In a pump's air valve, two small pistons shift the main slide. Each runs in a liner at one end of the housing.

- Housing bore: 31 mm, 25 mm deep from the end face, with a shoulder to 28.5 mm at the bottom.
- Piston: head 27.6 mm, with a nitrile U-cup for a 28 mm bore whose free lips measure 28.5 mm. It enters from the inner end.
- The U-cup works between 3 and 19 mm from the inner end, 11 mm a stroke, up to 400 strokes a minute.
- Signal air arrives through a slot in the housing's end face, 4 mm wide and 3 mm deep. It must reach the bore however the liner is turned.
- A flat gasket with a 25 mm hole covers the end face.
- Air to 8 bar, unoiled, up to 60 °C.
- 10,000 a year.

The air carries no oil, so the liner is acetal, which a rubber lip can rub on dry. It is moulded, then turned and bored, because a 1.5 mm wall does not leave the mould round enough for a seal.

The outside is 31.1 mm, a 0.1 mm press fit, with a 0.3 mm lead-in. The bore is 28 mm and opens to 28.8 mm over the first 1.2 mm, so the 28.5 mm lips enter without catching.

At the outer end the wall is cut back 3 mm, the depth of the signal slot, leaving four lugs 2.4 mm wide. A lug that lands squarely in front of the 4 mm slot still leaves 1.6 mm of its width open, so the liner needs no marking or key. The lugs reach the end face, where the gasket keeps the liner from creeping out.

CAD program (OpenSCAD, mm):

```openscad
// Piston bearing.

$fn = 96;

DRAFT = 1.5;
// the acetal bearings' interference, and lead-ins for the seat and for a seal
PRESS = 0.1;
BUSH_LEAD = 0.3;
SEAL_LEAD = [0.4, 1.2];
U_CUP_D = 28;
PISTON_BUSH_D = 31;
PISTON_BUSH_L = 25;
SIGNAL_DEPTH = 3;

// z = 0 is its inner end, from which the piston brings its seal in.
module bearing(seat, bore, length) {
    r = (seat + PRESS) / 2;
    step = SEAL_LEAD[0];
    lead = SEAL_LEAD[1];
    rotate_extrude()
        polygon([
            [bore / 2, lead],
            [bore / 2 + step, 0],
            [r - BUSH_LEAD, 0],
            [r, 1],
            [r, length],
            [bore / 2, length]
        ]);
}

// A bar across the bearing, 2.4 wide at z = 0 and narrower upwards.
module lugs() {
    bottom = -1;
    top = SIGNAL_DEPTH + 2;
    y0 = 2.4 / 2 - bottom * tan(DRAFT);
    y1 = 2.4 / 2 - top * tan(DRAFT);
    rotate([90, 0, 90])
        linear_extrude(height = 40, center = true)
            polygon([[-y0, bottom], [y0, bottom], [y1, top], [-y1, top]]);
}

// The signal air passes between four lugs, which reach the gasket on the end face and keep the bearing in.
module signal_gaps() {
    translate([0, 0, PISTON_BUSH_L - SIGNAL_DEPTH])
        difference() {
            cylinder(h = SIGNAL_DEPTH + 1, d = PISTON_BUSH_D + 4);
            for (turn = [0, 90])
                rotate(turn) lugs();
        }
}

difference() {
    bearing(PISTON_BUSH_D, U_CUP_D, PISTON_BUSH_L);
    signal_gaps();
}
```
